This flange joins a steering shaft to a flexible disc. Zero is its face on the disc's bushes; z runs toward the shaft.

- Two M8 bolts, 8.25 mm shanks, at 25 mm radius either side. Their 16 mm washers and nuts sit on the shaft side, tightened by a socket 20 mm across.
- The disc's other two bolts, at the same radius but square to these, hold a yoke on its far side. Their washers and nuts, of the same size, stand on the bushes at z = 0 beside this piece, and take the same socket.
- The shaft ends in a double-D, 19.4 mm by 14.0 across flats, 11 mm long. Its shoulder stops at z = 36.
- A safety stem, 17.5 mm by 12.5 across flats, enters 20.5 mm from the disc side. It must meet this piece after 8 degrees of twist either way.
- All flats face 65 degrees anticlockwise from the bolt line, seen from the shaft.
- A 4 x 26 mm spring pin, held in this piece, crosses the stem's flats at z = 12. The stem's own hole for it is 11 mm wide, so the pin leaves it free to twist.
- A sleeve is clamped on a 30 mm diameter, z = 24 to 34.
- 100 N m, 200 without fracture; road salt; 20,000 a year.

One hole can serve both shaft and stem. A double-D of 19.5 mm by 14.08 fits the shaft closely and lets the stem turn 8 degrees before its flats meet. It is broached straight through.

The piece is forged in S355, which can be welded to the shaft. It is forged on its side with 5 degrees of draft. Ears 8 mm thick carry 100,000 / (2 × 25) = 2 kN at each bolt. Spot faces 17 mm across seat the washers.

The 30 mm hub leaves 10 mm to each bolt's axis, just enough for the socket. The pin's hole is blind, ending 12 mm past the axis, so the pin can't be driven out on the far side.

The part in FreeCAD (millimetres):

```python
"""Shaft flange."""

from math import acos, cos, radians, sin, sqrt, tan

import FreeCAD as App
import Part
from FreeCAD import Vector

M8_CLEAR = 8.5
DRAFT = 5
SLOPE = tan(radians(DRAFT))
PHASE = 25  # of the flats against the flange's ears
BOLT_R = 25
BUSH_L = 13
FLANGE_T, FLANGE_CROWN, EAR_R, WAIST_R, FLANGE_ROUND, SEAT_D = 8, 9.5, 11.5, 15, 2, 17
HUB_D, HUB_L, COLLAR_L, NECK_D = 30, 36, 13, 29  # a socket 20 across passes the collar to the nuts
STEM_D = 17.5
STEM_AF = 12.5
PIN_D = 4
PIN_Z = 25
PIN_BEYOND, DRILL_POINT = 12, 118  # its hole is blind, and ends so far past the axis
TWIST = 8  # of the disc at about 100 N m, where the stem's flats meet the hub
STOP_D, STOP_ANGLE = STEM_D + 2, PHASE + 90
STOP_AF = STEM_AF * cos(radians(TWIST)) + sqrt(STEM_D**2 - STEM_AF**2) * sin(radians(TWIST))

X, Y, Z = Vector(1, 0, 0), Vector(0, 1, 0), Vector(0, 0, 1)


def outline(*points):
    """A polygon; a point's third number is the radius of its corner."""
    corners = [Vector(p[0], p[1], 0) for p in points]
    starts, ends, arcs = [], [], []
    for i, corner in enumerate(corners):
        start = end = corner
        if len(points[i]) == 3:
            radius = points[i][2]
            before = (corners[i - 1] - corner).normalize()
            after = (corners[(i + 1) % len(corners)] - corner).normalize()
            half = before.getAngle(after) / 2
            middle = corner + (before + after).normalize() * (radius / sin(half) - radius)
            start = corner + before * (radius / tan(half))
            end = corner + after * (radius / tan(half))
            arcs.append((i, Part.Arc(start, middle, end).toShape()))
        starts.append(start)
        ends.append(end)
    arcs = dict(arcs)
    edges = []
    for i in range(len(corners)):
        if i in arcs:
            edges.append(arcs[i])
        edges.append(Part.LineSegment(ends[i], starts[(i + 1) % len(corners)]).toShape())
    return Part.Face(Part.Wire(edges))


def turned(*points):
    """The body of an outline (r, z) about z."""
    return outline(*points).rotated(Vector(), X, 90).revolve(Vector(), Z, 360)


def mirrored(*half):
    """An outline whose other half is mirrored in x."""
    return outline(*half, *[(-x, *rest) for x, *rest in reversed(half) if x])


def double_d(d, af, length, angle=0):
    """A round bar with two flats, square to x."""
    flats = Part.makeBox(af, d + 1, length, Vector(-af / 2, -(d + 1) / 2, 0))
    return Part.makeCylinder(d / 2, length).common(flats.rotated(Vector(), Z, angle))


def two_ears(waist, ear, reach=BOLT_R):
    """A waist and two ears on x, joined by tangents."""
    lean = acos((waist - ear) / reach)
    a, b = (waist * cos(lean), waist * sin(lean)), (reach + ear * cos(lean), ear * sin(lean))
    a1, a2, a3, a4 = [Vector(i * a[0], j * a[1], 0) for i, j in ((1, -1), (1, 1), (-1, 1), (-1, -1))]
    b1, b2, b3, b4 = [Vector(i * b[0], j * b[1], 0) for i, j in ((1, -1), (1, 1), (-1, 1), (-1, -1))]
    curves = [
        Part.LineSegment(a1, b1),
        Part.Arc(b1, Vector(reach + ear, 0, 0), b2),
        Part.LineSegment(b2, a2),
        Part.Arc(a2, Vector(0, waist, 0), a3),
        Part.LineSegment(a3, b3),
        Part.Arc(b3, Vector(-reach - ear, 0, 0), b4),
        Part.LineSegment(b4, a4),
        Part.Arc(a4, Vector(0, -waist, 0), a1),
    ]
    return Part.Face(Part.Wire([c.toShape() for c in curves]))


def across_stop(z, angle):
    """A place on the axis whose z runs square through the fail-safe's flats."""
    return App.Placement(Vector(0, 0, z), App.Rotation(Z, angle) * App.Rotation(Y, 90))


def flange_forging():
    """The shaft flange before its seats and holes are cut; the dies part at y = 0."""
    wide = WAIST_R + 1
    crown = mirrored((wide, 0), (wide, FLANGE_CROWN - wide * SLOPE), (0, FLANGE_CROWN + 0.3, 40))
    crown = crown.rotated(Vector(), Vector(1, 1, 1), 120)  # x, y to y, z
    crown = crown.translated(Vector(-2 * BOLT_R, 0, 0)).extrude(X * (4 * BOLT_R))
    hub = turned(
        (0, 0), (WAIST_R - 0.2, 0), (WAIST_R - 0.2, FLANGE_CROWN, 4),
        (NECK_D / 2, FLANGE_CROWN + 3, 6), (NECK_D / 2, HUB_L - COLLAR_L - 3, 4),
        (HUB_D / 2, HUB_L - COLLAR_L, 4), (HUB_D / 2, HUB_L), (0, HUB_L),
    )
    flange = crown.common(two_ears(WAIST_R, EAR_R).extrude(Z * HUB_L))
    # the rim of the top, without the lines along x
    rim = [
        e for e in flange.Edges
        if e.CenterOfMass.z > FLANGE_T - 1 and e.BoundBox.YLength > 0.01
    ]
    return flange.makeFillet(FLANGE_ROUND, rim).fuse(hub).removeSplitter()


pin_point = PIN_D / 2 / tan(radians(DRILL_POINT / 2))
pin_drill = Part.makeCylinder(PIN_D / 2, HUB_D).fuse(
    Part.makeCone(0, PIN_D / 2, pin_point, Vector(0, 0, -pin_point))
)
pin_drill.Placement = across_stop(PIN_Z - BUSH_L, -STOP_ANGLE) * App.Placement(
    Vector(0, 0, -PIN_BEYOND), App.Rotation()
)
bolts = [(BOLT_R, 0), (-BOLT_R, 0)]

result = flange_forging()
result = result.cut(double_d(STOP_D, STOP_AF, HUB_L, -STOP_ANGLE))
result = result.cut(pin_drill)
for x, y in bolts:
    result = result.cut(Part.makeCylinder(M8_CLEAR / 2, HUB_L, Vector(x, y, 0)))
    result = result.cut(Part.makeCylinder(SEAT_D / 2, HUB_L, Vector(x, y, FLANGE_T)))
result = result.removeSplitter()

Part.show(result)
```
